A floor-standing machine cabinet has two front doors that turn on upright pivots. This rail runs across the front, once below the doors and once above, and ties the frame together.

Positions are from the cabinet's middle, right positive.

- Four uprights, 40 x 40 mm, are welded to it at -530, -316, 416 and 530 mm, and a 40 x 5 mm bar at 50 mm.
- The front skin lies against it. The skin's flat part runs from -550 to 550 mm.
- The door pivots are 5 mm thick, at -278 and 378 mm, 9.8 mm behind the skin's inner face. They enter the lower rail from above and the upper rail from below.
- Each door weighs about 3.5 kg, is 900 mm high and has its middle 158 mm from the pivot.
- Height available is 31 mm under the doors and 35 mm over them.
- Indoor use. 120 pieces a year.

The rail has to back the whole flat of the skin, so it is 1100 mm long. I saw it from 40 x 30 mm mild steel tube: 40 mm deep to match the uprights, 30 mm high to fit the lower gap. Steel welds directly to uprights and skin, and the frame is powder coated afterwards.

The door load is small. A door pulls its pivots sideways with 35 x 158/900 = 6 N, about 1 MPa on a 1.5 mm wall, so the tube's wall itself can be the bearing and no bush is needed.

The pivot holes are 5.2 mm, drilled in a jig. They are plugged while the frame is coated: powder 0.06 to 0.1 mm thick would narrow them by 0.12 to 0.2 mm, and the pivots have only 0.2 mm of play. They go through both walls: the lower rail uses its top hole and the upper rail its bottom one, so one piece serves both places.

The part in build123d (millimetres):

```python
"""Door rail."""

import math
from functools import cache
from build123d import *

CUT = Mode.SUBTRACT
WAYS = {"+X": (1, 0, 0), "-X": (-1, 0, 0), "+Y": (0, 1, 0), "-Y": (0, -1, 0), "+Z": (0, 0, 1), "-Z": (0, 0, -1)}
ORIGIN = (0, 0, 0)


def side(x):
    """The plane of y and z at x; it extrudes to the right."""
    return Plane.YZ.offset(x)


def facing(way, at=ORIGIN, x=None):
    """A place at a point whose z axis points that way."""
    return Location(Plane(at, WAYS[x or ("+Y" if way[1] == "X" else "+X")], WAYS[way]))


def both(half, middle=0):
    return (middle - half, middle + half)


def grid(xs, ys, zs):
    xs, ys, zs = (v if isinstance(v, (tuple, list)) else (v,) for v in (xs, ys, zs))
    return [(x, y, z) for x in xs for y in ys for z in zs]


def spot(place, point=ORIGIN):
    """Where a point of a placed piece lies."""
    return tuple(round(v, 3) for v in (place * Pos(point)).position)


def rect(a, b, r=0):
    return [(a[0], b[0], r), (a[1], b[0], r), (a[1], b[1], r), (a[0], b[1], r)]


def outline(plane, corners):
    """A sketch through corners (a, b), or (a, b, radius) where they are rounded."""
    points, spans = [Vector(c[:2]) for c in corners], []
    for k, (p, corner) in enumerate(zip(points, corners)):
        r = corner[2] if len(corner) > 2 else 0
        a, b = (points[k - 1] - p).normalized(), (points[(k + 1) % len(points)] - p).normalized()
        half = math.radians(a.get_angle(b)) / 2
        spans.append((p + a * r / math.tan(half), p + (a + b).normalized() * (r / math.sin(half) - r), p + b * r / math.tan(half)) if r else (p, p, p))
    with BuildSketch() as sketch:
        with BuildLine():
            for before, span in zip([spans[-1], *spans], spans):
                if (span[0] - before[2]).length > 1e-6:
                    Line(before[2], span[0])
                if (span[2] - span[0]).length > 1e-6:
                    ThreePointArc(*span)
        make_face()
    return plane * sketch.sketch


@cache
def cutter(*profile):
    with BuildPart() as p:
        revolve(outline(Plane.XZ, [(0, profile[0][1]), *profile, *([(0, profile[-1][1])] if profile[-1][0] else [])]), Axis.Z)
    return p.part


def sink(tool, places):
    with Locations(*places):
        add(tool, mode=CUT)


def hole(way, points, d, depth):
    """Plain holes into the face that looks that way."""
    sink(cutter((d / 2, 0), (d / 2, -depth)), [facing(way, p) for p in points])


WIDTH, DEPTH, CORNER, SKIN = 1150, 750, 25, 1.2
SILL_Z = 131
TUBE, RAIL_H, TUBE_WALL, TUBE_R = 40, 30, 1.5, 3
INSIDE_Y = DEPTH / 2 - SKIN
FRAME_BOTTOM = SILL_Z + RAIL_H
LONG_RAIL = WIDTH - 2 * CORNER
RAIL_Y = INSIDE_Y - TUBE / 2
DOOR_MID = 50
DOOR_W = 338
DOOR_H = 900
DOOR_GAP = 2
DOOR_Z = FRAME_BOTTOM + 1
DOORS = [facing("-Y", (DOOR_MID + s * (DOOR_W + DOOR_GAP) / 2, -DEPTH / 2, DOOR_Z)) for s in both(1)]
HINGE_IN = 11
HINGE_X = DOOR_W / 2 - HINGE_IN
HINGES = [[door * facing(way, (s * HINGE_X, y, -HINGE_IN)) for way, y in (("+Y", SKIN), ("-Y", DOOR_H - SKIN))] for door, s in zip(DOORS, both(1))]


def tube(length, high):
    """Rectangular steel tube along x, about its middle."""
    extrude(outline(side(-length / 2), rect(both(TUBE / 2), both(high / 2), TUBE_R)), length)
    extrude(outline(side(-length / 2), rect(both(TUBE / 2 - TUBE_WALL), both(high / 2 - TUBE_WALL), TUBE_R - TUBE_WALL)), length, mode=CUT)


with BuildPart() as p:
    tube(LONG_RAIL, RAIL_H)
    hole("+Z", grid([spot(pair[0])[0] for pair in HINGES], HINGE_IN - DEPTH / 2 + RAIL_Y, RAIL_H / 2), 5.2, RAIL_H)  # the doors' pivots run here

result = p.part
```
